Cylinder and frame of a small air gripper, 20,000 a year. Datum: front face on the cylinder axis, x rearward.
1. Hold two 2.52 × 16 mm pivot pins at x = 2.8, 7 mm either side, locked by M3 × 3 set screws. Finger hubs are 6.4 mm thick.
2. Guide a 5.94 mm rod with a 6 × 9 × 1.5 lip seal. Its 8 mm head reaches x = 9.6.
3. Run a 9.9 mm piston; its 10.5 mm seal works between x = 25 and 30. Its bumper stops at 17.2.
4. Retain a cap, flange 10.95 × 0.7, with an 11 × 1 circlip ending at 37.1.
5. One side: M3 ports at 19.6, 5.1 mm either side of centre; M4 × 0.35 needle valve at 32.1, throttling the rear chamber.
6. M3 mounting pairs: broad faces, 16 apart at 15.6; other side, 11.4 apart at 11.6; rear, 18 × 12 diagonal, at 38.6.
7. Switch slots, both sides: 5 wide, 3.8 mouth, 5.2 deep.
8. Proof 1.05 MPa.

The switch slots run the full length and have lips, so I extrude the section in 6063-T6 and machine only what changes along x. The block is 23 × 16.4 mm.

A 6.5 mm front slot gives the hubs 0.1 mm of play. The 2.5 mm pin holes grip the pins by 0.02 mm in both cheeks. A 9 mm recess clears the rod head.

The bore is honed to 10 mm and hard anodised. Each drilled jet opens into a relief 10.8 mm across, outside the seal's travel. The rear relief keeps its jet's edge off the seal at assembly. The wall from relief to switch slot is 6.3 - 5.4 = 0.9 mm. At proof, 1.05 × 5.4 / 0.9 = 6.3 MPa of hoop stress is small.

A 1.6 mm gallery from the rear joins one port to the valve, and its mouth is sized for a pressed 2 mm ball. The valve's jet is also the needle's seat, 1 mm H9.

The model, in CadQuery:

```python
"""Body."""

from math import radians, tan
import cadquery as cq

M3, M3_PITCH = 3, 0.5
VALVE_THREAD, VALVE_PITCH = 4, 0.35
M3_CORE, M3_MOUTH = M3 - M3_PITCH, 3.5
VALVE_CORE = VALVE_THREAD - VALVE_PITCH
DRILL_ANGLE = 140
LEAD_IN = 0.3  # chamfer at the mouths of the front recess and the rod guide
BREAK = 0.15  # broken edge at the rear recess's mouth
SEAL_LEAD, SEAL_RAMP = 0.5, 0.25  # length and height of a ramp that a seal passes
BODY_L, BODY_W, BODY_H = 38.6, 23, 16.4
BODY_CORNER, BODY_CHAMFER = 0.5, 0.25
BAND_FLOOR, BAND_TOP, BAND_DEPTH = 8.8, 9.8, 0.3
GROOVE_DEPTH, GROOVE_W, GROOVE_MOUTH = 5.2, 5, 3.8  # a position switch slides in from the rear
LIP_T, GROOVE_CORNER = 0.6, 0.3
SLOT_W, SLOT_DEPTH = 6.5, 7.4
PIVOT_X, PIVOT_Y, PIVOT_D, PIVOT_MOUTH = 2.8, 7, 2.5, 3.2
SET_SCREW_Z = 5.5
SET_THREAD_DEPTH, SET_DRILL_DEPTH = 4.05, 4.8  # short of the pin's far side, which keeps its seat
FACE_HOLE_X, FACE_HOLE_PITCH = BODY_L - 23, 16
SIDE_HOLE_X, SIDE_HOLE_PITCH = BODY_L - 27, 11.4
REAR_HOLE_Y, REAR_HOLE_Z = 9, 6
MOUNT_THREAD_DEPTH, MOUNT_DRILL_DEPTH = 6, 7
REGISTER_D, REGISTER_DEPTH = 11, 1.5  # locating recess, 11 H9
RECESS_D = 9
RECESS_DEPTH = 10.5
BORE_D, BORE_FLOOR_X = 10, 17.2  # honed
RELIEF_D, RELIEF_W = 10.8, 1.2  # each jet opens into a relief that is wider than the piston seal
RELIEF_RAMP_IN, RELIEF_RAMP_OUT = 1, 0.7  # lengths; the seal is squeezed into the bore on the longer
GUIDE_D = 6
ROD_GROOVE_X, ROD_GROOVE_W, ROD_GROOVE_D = 14, 2, 9  # for a 6 x 9 lip seal
CAP_SEAT_X = 35.2
UNDERCUT_D, UNDERCUT_W = 11.3, 0.4  # clears the corner of the cap's seat
CLIP_GROOVE_D, CLIP_GROOVE_W = 11.4, 1.1  # for a DIN 472 ring
CLIP_BACK_X = BODY_L - REGISTER_DEPTH
PORT_X, PORT_Z = BODY_L - 19, 5.1
PORT_THREAD_DEPTH, PORT_DRILL_DEPTH = 4.5, 6.5
JET_D, JET_DEPTH = 1, BODY_W / 2  # runs on from port and valve into the bore's reliefs; the needle's seat
GALLERY_Y = -5.8
GALLERY_D, GALLERY_DEPTH = 1.6, 18.6  # from the rear face through the valve to the lower port
BALL_SEAT_D = 1.9
BALL_MOUTH = 2.1
BALL_SEAT_DEPTH = 1.7
VALVE_X = BODY_L - 6.5
VALVE_THREAD_DEPTH, VALVE_DRILL_DEPTH, VALVE_MOUTH = 5.95, 6.5, 4.3
VALVE_SEAL_D, VALVE_SEAL_DEPTH = 4.1, 1  # reamed for the housing's O-ring


def cone_length(d, angle=DRILL_ANGLE):
    """Length of a point of that included angle."""
    return d / 2 / tan(radians(angle / 2))


VALVE_RELIEF = [(BORE_D, VALVE_X + RELIEF_W / 2 + RELIEF_RAMP_OUT), (RELIEF_D, VALVE_X + RELIEF_W / 2),
                (RELIEF_D, VALVE_X - RELIEF_W / 2), (BORE_D, VALVE_X - RELIEF_W / 2 - RELIEF_RAMP_IN)]
FLOOR_RELIEF = [(BORE_D, PORT_X + RELIEF_W / 2 + RELIEF_RAMP_OUT), (RELIEF_D, PORT_X + RELIEF_W / 2), (RELIEF_D, BORE_FLOOR_X)]
PIVOTS = [(PIVOT_X, side * PIVOT_Y) for side in (-1, 1)]
FACE_HOLES = [(FACE_HOLE_X, side * FACE_HOLE_PITCH / 2) for side in (-1, 1)]
SIDE_HOLES = [(SIDE_HOLE_X, BODY_W / 2, side * SIDE_HOLE_PITCH / 2) for side in (-1, 1)]
REAR_HOLES = [(BODY_L, side * REAR_HOLE_Y, -side * REAR_HOLE_Z) for side in (-1, 1)]
NEAR_SET_HOLE, FAR_SET_HOLE = [(PIVOT_X, side * BODY_W / 2, side * SET_SCREW_Z) for side in (-1, 1)]
OPEN_PORT, CLOSE_PORT = [(PORT_X, -BODY_W / 2, side * PORT_Z) for side in (-1, 1)]
VALVE_HOLE = (VALVE_X, -BODY_W / 2, -PORT_Z)
GALLERY_HOLE = (BODY_L, GALLERY_Y, -PORT_Z)
NEAR, FAR, REAR, TOP, BOTTOM = (0, -1, 0), (0, 1, 0), (1, 0, 0), (0, 0, 1), (0, 0, -1)


def facing(way, *points):
    """Places on a face that looks that way."""
    return [cq.Location(cq.Plane(origin=point, normal=way)) for point in points]


def drilled(body, places, d, depth):
    """A blind hole that ends in the drill's point, at each place."""
    drill = (
        cq.Workplane("XZ")
        .polyline([(0, 0), (d / 2, 0), (d / 2, -depth), (0, -depth - cone_length(d))])
        .close()
        .revolve(360, (0, 0), (0, 1))
        .val()
    )
    return body.pushPoints(places).cutEach(lambda place: drill.moved(place), True)


def chamfered_hole(body, places, d, mouth, depth):
    """A thread or reamed seat with a 90 degree lead-in, at each place."""
    return body.pushPoints(places).cskHole(d, mouth, 90, depth)


def body_section():
    """The extruded section: a block with a shallow band in each broad face and a lipped groove in each side."""
    side, top = BODY_W / 2, BODY_H / 2
    lip = [(side, GROOVE_MOUTH / 2), (side - LIP_T, GROOVE_MOUTH / 2),
           (side - LIP_T - (GROOVE_W - GROOVE_MOUTH) / 2, GROOVE_W / 2), (side - GROOVE_DEPTH, GROOVE_W / 2)]
    groove = lip + [(y, -z) for y, z in reversed(lip)]
    band = [(-BAND_FLOOR / 2, top - BAND_DEPTH), (BAND_FLOOR / 2, top - BAND_DEPTH),
            (BAND_TOP / 2, top), (-BAND_TOP / 2, top)]
    section = cq.Sketch().rect(BODY_W, BODY_H).vertices().fillet(BODY_CORNER).reset()
    for outline in (band, groove):
        for turn in (1, -1):
            points = [(turn * y, turn * z) for y, z in outline]
            section = section.polygon(points + points[:1], mode="s")
    groove_corners = cq.selectors.BoxSelector((-BODY_W, -SLOT_W / 2, -1), (BODY_W, SLOT_W / 2, 1))
    return section.vertices(groove_corners).fillet(GROOVE_CORNER).reset()


# Finger slot, and the broken edges of both ends
blank = (
    cq.Workplane("YZ")
    .placeSketch(body_section())
    .extrude(BODY_L)
    .cut(cq.Workplane("XY").box(SLOT_DEPTH, BODY_W, SLOT_W, centered=(False, True, True)))
    .faces("<X or >X")
    .edges()
    .chamfer(BODY_CHAMFER)
)
body = cq.Workplane("XY", obj=blank.val())

# Recess for the rod head
body = chamfered_hole(body, facing((-1, 0, 0), (0, 0, 0)), RECESS_D, RECESS_D + 2 * LEAD_IN, RECESS_DEPTH)

# Rod guide, bore with its reliefs, and cap seat
bore = (
    cq.Workplane("XY")
    .polyline([
        (RECESS_DEPTH, 0), (RECESS_DEPTH, GUIDE_D / 2 + LEAD_IN), (RECESS_DEPTH + LEAD_IN, GUIDE_D / 2),
        (BORE_FLOOR_X, GUIDE_D / 2), *[(x, d / 2) for d, x in reversed(VALVE_RELIEF + FLOOR_RELIEF)],
        (CAP_SEAT_X - SEAL_LEAD, BORE_D / 2), (CAP_SEAT_X, BORE_D / 2 + SEAL_RAMP), (CAP_SEAT_X, REGISTER_D / 2),
        (BODY_L - BREAK, REGISTER_D / 2), (BODY_L, REGISTER_D / 2 + BREAK), (BODY_L, 0)])
    .close()
    .revolve(360, (0, 0), (1, 0))
)
body = body.cut(bore)

# Grooves for the rod seal, the cap's edge and the circlip
for x, d, width in ((ROD_GROOVE_X, ROD_GROOVE_D, ROD_GROOVE_W),
                    (CAP_SEAT_X, UNDERCUT_D, UNDERCUT_W),
                    (CLIP_BACK_X, CLIP_GROOVE_D, -CLIP_GROOVE_W)):
    body = body.cut(cq.Workplane("YZ", origin=(x, 0, 0)).circle(d / 2).extrude(width))

# Pivot holes and mounting threads through both broad faces
for way, z in ((TOP, BODY_H / 2), (BOTTOM, -BODY_H / 2)):
    body = chamfered_hole(body, facing(way, *[(x, y, z) for x, y in PIVOTS]), PIVOT_D, PIVOT_MOUTH, BODY_H / 2)
    body = chamfered_hole(body, facing(way, *[(x, y, z) for x, y in FACE_HOLES]), M3, M3_MOUTH, BODY_H / 2)

# Mounting threads in the far side and the rear
for way, holes in ((FAR, SIDE_HOLES), (REAR, REAR_HOLES)):
    body = chamfered_hole(body, facing(way, *holes), M3, M3_MOUTH, MOUNT_THREAD_DEPTH)
    body = drilled(body, facing(way, *holes), M3_CORE, MOUNT_DRILL_DEPTH)

# Set screw threads, in diagonally opposite rails
for way, hole in ((NEAR, NEAR_SET_HOLE), (FAR, FAR_SET_HOLE)):
    body = chamfered_hole(body, facing(way, hole), M3, M3_MOUTH, SET_THREAD_DEPTH)
    body = drilled(body, facing(way, hole), M3_CORE, SET_DRILL_DEPTH)

# Air ports
ports = facing(NEAR, OPEN_PORT, CLOSE_PORT)
body = chamfered_hole(body, ports, M3, M3_MOUTH, PORT_THREAD_DEPTH)
body = drilled(body, ports, M3_CORE, PORT_DRILL_DEPTH)

# Valve chamber, the two jets into the reliefs and the plugged gallery
valve = facing(NEAR, VALVE_HOLE)
body = chamfered_hole(body, valve, VALVE_SEAL_D, VALVE_MOUTH, VALVE_SEAL_DEPTH)
body = body.pushPoints(valve).hole(VALVE_THREAD, VALVE_THREAD_DEPTH)
body = drilled(body, valve, VALVE_CORE, VALVE_DRILL_DEPTH)
body = drilled(body, facing(NEAR, CLOSE_PORT, VALVE_HOLE), JET_D, JET_DEPTH)
gallery = facing(REAR, GALLERY_HOLE)
body = chamfered_hole(body, gallery, BALL_SEAT_D, BALL_MOUTH, BALL_SEAT_DEPTH)
body = drilled(body, gallery, BALL_SEAT_D, BALL_SEAT_DEPTH)
body = drilled(body, gallery, GALLERY_D, GALLERY_DEPTH)

result = body
```
